- Underbody of a 7 kg laboratory balance, 213 x 367 mm in plan; 3,000 a year.
- Datum: pan axis; x right, y rearward, z up from the bench.
- Weighing cell: underside at z 14; M4 threads at (±7, 95), 3 mm dowels at (±8, 85). It is sensitive to strain.
- Pan post above the axis: its 22 mm foot hangs at z 11 and must land after sinking 1 mm, under a 50 N push. A hook passes below it through a 10 mm hole. When not in use, the hole is closed from below by a soft plug, whose 1.2 mm flange lies flush in the keel.
- Two levelling wheels, 10 mm high on M8 bolts, at (±85, -94). They may wind in 5.5 mm at most. A fixed third support stands at (0, 166).
- Upper housing: screwed at (±92, -36) and (±92, 154), z 58, and at (±65, -177), z 26.
- Weight lift: seat at z 22, screws at (10, -59) and (10, -33). Its two columns: (±30, 40), z 20.
- Cell's shield: screws at x -62 and 45, y -46 and 144, z 14. Wires pass out under it at (41, -21) and (41, 119).
- Bubble level: 15 mm across, glued on at (78, -159), z 31.
- USB-A socket, under the upper housing's console, which slopes 13 degrees: it faces left, its mouth at (-101, -120), z 37.5. The plug's grip, 16 x 8 mm, needs room in the side wall.
- Label: on the rear, up to 134 x 40 mm, its middle at z 34.5.
- Wiped with water and ethanol.

The base must hold many seats at different heights and stay stiff without much weight. Die-cast A380 gives them all in one piece, and 3,000 a year carries the die.

Walls are 4 mm with 1 to 1.5 degrees of draft. The tall housing posts are cored from below, so they do not become thick lumps.

The cell stands only on a small group of pads round its screws and dowels, so flexing of the base hardly pulls on it. The pads are faced and the dowel holes reamed, because a casting is not flat enough. The cell's screws enter from below and seat at z 10.2, which keeps their 4 mm heads inside the keel at z 6.

The floor's upper face lies at z 10, 1 mm under the post's foot, and is its stop. The M8 bosses reach down to z 15.5, where they stop the 10 mm wheels after 5.5 mm. The fixed support is a cast stud. Powder coat covers the outside; the machined seats are masked.

The part in CadQuery (millimetres):

```python
"""Base. Here y runs from its front, and the pan axis stands at y 186; x and z are the brief's.

Exceptions: y in CELL_BOLTS and CELL_DOWELS runs from the pan axis, in LEVEL and HOST up the console's slope.
"""

import cadquery as cq
from math import cos, radians, sin, tan

SIDES = (-1, 1)
WIDTH, DEPTH, NOSE_R, TAIL_R = 213, 367, 28, 6
SEAM_NOSE, SEAM, SLOPE, SWEEP_R, BAND = 30, 62, 13, 350, 7.5
BASE_WALL, CHINE_NOSE, CHINE_TAIL = 4, 17, 25
KEEL_W, KEEL_Y, KEEL_Z, KEEL_LEAN = 160, 112, 6, 17
LABEL_W, LABEL_H, LABEL_Z = 136, 42, 34.5
PAN_Y = 186
FEET = [(s * 85, 92) for s in SIDES]
HEEL_Y = 352
FOOT_H = 10
FOOT_RISE = 5.5
FOOT_BOSS_Z = 33
CASE_SCREWS, CASE_Z = [(s * 92, y) for s in SIDES for y in (150, 340)], 58
NOSE_SCREWS, NOSE_Z = [(s * 65, 9) for s in SIDES], 26  # hold the console down over its switches
CASE_POSTS = [(CASE_SCREWS, CASE_Z), (NOSE_SCREWS, NOSE_Z)]
PORT_D, PORT_RECESS = 10, 1.2  # opening for weighing below the bench
CONSOLE = cq.Plane((0, 0, SEAM_NOSE + BAND), (1, 0, 0), (0, -sin(radians(SLOPE)), cos(radians(SLOPE))))
FILM_T = 0.3
KEY_H = 0.5
LEVEL = (78, 28)
BOARD_T = 1.6
SWITCH_H = 9.5
KEY_PLAY = 0.3
KEY_BOARD = cq.Workplane(CONSOLE).workplane(offset=KEY_H - FILM_T - KEY_PLAY - SWITCH_H - BOARD_T).plane
HOST = (-101, 64)  # mouth of the USB-A socket
LEVEL_AT, LEVEL_Z = CONSOLE.toWorldCoords(LEVEL).toTuple()[:2], 31
CELL_Z = 14
CELL_BOLTS = [(s * 7, 95) for s in SIDES]
CELL_DOWELS = [(s * 8, 85) for s in SIDES]
CELL_BOLT_Z = KEEL_Z + 4.2
LIFT_Z = 22
LIFT_SCREWS = [(10, 127), (10, 153)]
COLUMNS = [(s * 30, 226) for s in SIDES]
COLUMN_Z = 20
SHIELD_X = (-54, 37)
SHIELD_Y = (117, 353)
SHIELD_SCREWS = [(x + s * 8, y) for s, x in zip(SIDES, SHIELD_X) for y in (140, 330)]
WIRE_GAPS = {"lift": (SHIELD_X[1] + 4, 165), "sensor": (SHIELD_X[1] + 4, 305)}  # in the curb under the shield


def prism(width, y0, y1, z0, z1, draft, radii=None):
    """A block that narrows from z0 to z1; radii: its front and rear corners."""

    def plan(z, inset):
        outline = (
            cq.Sketch()
            .push([(0, (y0 + y1) / 2)])
            .rect(width - 2 * inset, y1 - y0 - 2 * inset)
            .reset()
        )
        for end, r in zip(("<Y", ">Y"), radii or ()):
            outline = outline.vertices(end).fillet(r - inset).reset()
        return outline.moved(cq.Location((0, 0, z)))

    return cq.Workplane("XY").placeSketch(plan(z0, 0), plan(z1, abs(z1 - z0) * tan(radians(draft)))).loft()


def pegs(places, d, z0, z1, draft=2):
    """Bosses or cored holes from z0 to their tips at z1, where they are d across."""
    h = abs(z1 - z0)
    way = cq.Vector(0, 0, 1 if z1 > z0 else -1)
    cone = cq.Solid.makeCone(d / 2 + h * tan(radians(draft)), d / 2, h, cq.Vector(0, 0, 0), way)
    return (
        cq.Workplane("XY", origin=(0, 0, z0))
        .pushPoints(places)
        .eachpoint(lambda loc: cone.moved(loc), True)
    )


def holes(places, d, z, depth):
    """Holes that enter at each place, down from z."""
    return cq.Workplane("XY", origin=(0, 0, z)).pushPoints(places).circle(d / 2).extrude(-depth)


def below_seam():
    rise = tan(radians(SLOPE))
    knee = (SEAM - SEAM_NOSE) / rise
    return (
        cq.Workplane("YZ")
        .polyline([(-50, -60), (DEPTH + 50, -60), (DEPTH + 50, SEAM), (knee, SEAM), (-50, SEAM_NOSE - 50 * rise)])
        .close()
        .extrude(WIDTH, both=True)
        .edges(cq.selectors.NearestToPointSelector((0, knee, SEAM)))
        .fillet(SWEEP_R)
    )


def tub(inset, draft):
    """The base as a solid, its faces set in by inset."""
    sides = prism(WIDTH - 2 * inset, inset, DEPTH - inset, SEAM, 0, draft, (NOSE_R - inset, TAIL_R - inset))
    keel = (
        prism(
            KEEL_W - 1.5 * inset,
            KEEL_Y + 0.75 * inset,
            KEEL_Y + DEPTH - 0.75 * inset,
            KEEL_Z + inset,
            KEEL_Z + inset + 22,
            -KEEL_LEAN,
            (20, 20),
        )
        .intersect(sides)
        .faces("<Z")
        .edges()
        .fillet(2)
    )
    chine = cq.Plane((0, 0, CHINE_NOSE + inset), (1, 0, 0), (0, CHINE_NOSE - CHINE_TAIL, DEPTH))
    above_chine = cq.Workplane(chine).box(1000, 1000, 100, centered=(True, True, False))
    return sides.intersect(above_chine).faces("<Z").edges().fillet(3 - inset / 2).union(keel)


def base_hollows():
    """What the lower die cores out: wells for the case and cell screws, and the level's pedestal."""
    part = pegs(CELL_PADS, 8, KEEL_Z - 1, CELL_BOLT_Z, 3).union(pegs([LEVEL_AT], 10, 12, LEVEL_Z - BASE_WALL))
    for places, z in CASE_POSTS:
        part = part.union(pegs(places, 8, 12, z - BASE_WALL, 1.5))
    return part


def label_recess(reach=10):
    return (
        prism(LABEL_W - 2, -LABEL_H / 2 + 1, LABEL_H / 2 - 1, 0, reach, -10, (1, 1))
        .rotate((0, 0, 0), (1, 0, 0), -89)
        .translate((0, DEPTH - 1.5, LABEL_Z))
    )


def host_opening(reach=10):
    """Room for the grip of a USB-A plug, 16 x 8, in a shallow recess."""
    mouth = (
        cq.Location(KEY_BOARD)
        * cq.Location((HOST[0] + 0.5, HOST[1], -3.6))
        * cq.Location((0, 0, 0), (0, 1, 0), -90)
    )
    recess = prism(15, -12, 12, 4.2, reach, -5, (1.5, 1.5)).translate((-2, 0, 0))
    opening = prism(9, -9, 9, 0, reach, -3, (1.5, 1.5)).union(recess)
    return cq.Workplane(obj=opening.val().moved(mouth))


CELL_PADS, DOWEL_PADS = [[(x, PAN_Y + y) for x, y in places] for places in (CELL_BOLTS, CELL_DOWELS)]


def curb():
    """The rim on which the cell's shield stands."""
    (x0, x1), (y0, y1) = SHIELD_X, SHIELD_Y
    part = (
        prism(x1 - x0 + 11, y0 - 1, y1 + 1, CELL_Z, KEEL_Z, -3, (1, 1))
        .cut(prism(x1 - x0 + 5, y0 + 2, y1 - 2, CELL_Z, KEEL_Z, 3, (2, 2)))
        .translate(((x0 + x1) / 2, 0, 0))
    )
    for x, y in WIRE_GAPS.values():
        part = part.cut(prism(8, -2, 2, KEEL_Z + BASE_WALL, CELL_Z, -3).translate((x, y, 0)))
    return part


def base_casting():
    bosses = (
        curb()
        .union(pegs(CELL_PADS, 14.5, KEEL_Z, CELL_Z, 3))
        .union(pegs(DOWEL_PADS, 8, KEEL_Z, CELL_Z, 3))
        .union(pegs(SHIELD_SCREWS, 7, KEEL_Z, CELL_Z, 3))
        .union(pegs(COLUMNS, 7, KEEL_Z, COLUMN_Z))
        .union(pegs(LIFT_SCREWS, 7, KEEL_Z, LIFT_Z))
        .union(pegs(FEET, 14, 10, FOOT_BOSS_Z))
    )
    for places, z in CASE_POSTS:
        bosses = bosses.union(pegs(places, 13, 10, z, 1.5))
    bosses = bosses.union(pegs([LEVEL_AT], 16, 10, LEVEL_Z))

    part = (
        tub(0, 1)
        .intersect(below_seam())
        .cut(tub(BASE_WALL, 1.5).cut(bosses))
        .cut(base_hollows())
        .cut(label_recess())
        .cut(host_opening())
        .union(pegs([(0, HEEL_Y)], 5, KEEL_Z + 1, 0, 20))  # the fixed rear foot
        .cut(prism(12, DEPTH - 10, DEPTH + 5, KEEL_Z - 1, KEEL_Z + 1.5, 15).translate((48.5, 0, 0)))
        .cut(holes([(0, PAN_Y)], PORT_D, CELL_Z, CELL_Z))
        .cut(pegs([(0, PAN_Y)], 2 * PORT_D, KEEL_Z, KEEL_Z + PORT_RECESS, 15))
        .union(pegs(FEET, 14, CHINE_NOSE + 3, FOOT_H + FOOT_RISE, 3))  # stops for the wheels
        .cut(pegs(FEET, 5.5, FOOT_BOSS_Z, 10, 1))
    )
    for places, z in CASE_POSTS:
        part = part.cut(pegs(places, 4, z, z - BASE_WALL, 1.5))
    return part


result = (
    base_casting()
    .cut(holes(CELL_PADS, 4.5, CELL_Z, CELL_Z))
    .cut(holes(SHIELD_SCREWS + COLUMNS + LIFT_SCREWS + DOWEL_PADS, 3, LIFT_Z, LIFT_Z))
    .cut(holes(FEET, 8, FOOT_BOSS_Z, 20))
)
```
